An air-driven arm slides in and out, and a small cable chain follows it. This part holds the chain's moving end. Datum: the side face of the arm's front plate (x = 0, outwards positive), that plate's front edge (y = 0, rearwards positive), and the underside of the chain's end (z = 0).
- Front plate: 12 thick, M4 threads at y 6, z 8 and 26.
- Chain end: a flat bracket from x 4 to 32 and y 148 to 172, with M3 threads in its underside at y 160, x 11 and 25. The chain runs on rearwards.
- It passes over fixed blocks whose tops lie at z -6, and beside others that come within 1 mm of the plane x = 0.
- Load: chain and tubes, under 5 N, moved 150 mm at 200 mm/s. The chain's end should not visibly sag.
- 100 a year.

The chain's screws sit 154 mm behind the plate's, so this is a long, lightly loaded cantilever. A flat strip 32 wide in 1.9 mm sheet has only 18 mm⁴ and would sag 5 x 154³ / (3 x 70,000 x 18) = 4.8 mm. Folding up one edge cures that: a 34 mm upright alone has about 6,000 mm⁴, and the sag disappears.

So it is an angle, laser-cut from 5052, which bends without cracking, and folded once. It is 183 long and ends 23 mm past the chain's screws. The upright lies flat against the front plate and takes its two screws. Nothing projects inwards past it.

The shelf is 32 wide and carries the chain's end on top. The bend's inside radius is one thickness, so it ends 3.8 mm out, just before the chain's bracket begins. Shelf and button heads together hang about 3.6 mm down, 2.4 mm clear of the blocks, provided the shelf is level. The plate's screws are only 18 mm apart and have 0.5 mm of play in their holes, so a carrier fitted carelessly could droop by 0.5 x 154 / 18 = 4.3 mm at the chain's screws and strike the blocks. Hold the shelf level while tightening the plate's screws. Tumbling breaks the edges before anodising.

The part in build123d (millimetres):

```python
"""Chain carrier."""

from functools import cache
from build123d import *

UP = (0, 0, 1)
BACK = (0, 1, 0)
BELOW = (Align.CENTER, Align.CENTER, Align.MAX)
SIDES = (-1, 1)
CLEARANCE = {3: 3.4, 4: 4.5, 5: 5.5, 6: 6.6, 8: 9}
SHEET = 1.9
CHAIN_HOLES = 7
CHAIN_SCREW_IN = 12
ARM_X = -68
ARM_BOTTOM = 252
TOOL_Y = -231
TOOL_W = 36
TOOL_T = 12
ARM_CHAIN_X = -104
ARM_CHAIN_R = 42
ARM_CHAIN_ENDS = (10, -95)
CARRIER_Z, CARRIER_L, CARRIER_W, CARRIER_H, CARRIER_SCREW_ZS = ARM_BOTTOM + 2 * ARM_CHAIN_R, 183, 32, 34, (344, 362)


def on(normal, points, x_dir=None):
    return [Location(Plane(point, x_dir=x_dir, z_dir=normal)) for point in points]


def hole(normal, points, d, depth, lead_in=0):
    with Locations(*on(normal, points)):
        Cylinder(d / 2, depth, align=BELOW, mode=Mode.SUBTRACT)
        if lead_in:
            Cone(d / 2, d / 2 + lead_in, lead_in, align=BELOW, mode=Mode.SUBTRACT)


def folded(run, thickness, width):
    """Sheet along a middle line of (y, z) corners, bent to an inside radius of one thickness."""
    with BuildSketch(Plane.YZ) as section:
        with BuildLine():
            FilletPolyline(*run, radius=1.5 * thickness)
        trace(line_width=thickness)
    extrude(section.sketch, width / 2, both=True)


def angle_run(foot, height, thickness):
    return [(foot, thickness / 2), (thickness / 2, thickness / 2), (thickness / 2, height)]


CARRIER_RUN = angle_run(CARRIER_W, CARRIER_H, SHEET)
CARRIER_Y = TOOL_Y - TOOL_T + CARRIER_L / 2


@cache
def make_chain_carrier():
    """Its length lies along x, its shelf reaches toward +y.

    The brief's y is x + 91.5 here, its x is y, and its z is z - 1.9: z = 0 is the shelf's underside.
    """
    with BuildPart() as carrier:
        folded(CARRIER_RUN, SHEET, CARRIER_L)
        hole(BACK, [((TOOL_T - CARRIER_L) / 2, SHEET, z - CARRIER_Z + SHEET) for z in CARRIER_SCREW_ZS], CLEARANCE[4], SHEET)
        hole(UP, [(ARM_CHAIN_ENDS[1] + CHAIN_SCREW_IN - CARRIER_Y, ARM_X - TOOL_W / 2 - ARM_CHAIN_X + x * CHAIN_HOLES, SHEET) for x in SIDES], CLEARANCE[3], SHEET)
    return carrier.part


result = make_chain_carrier()
```
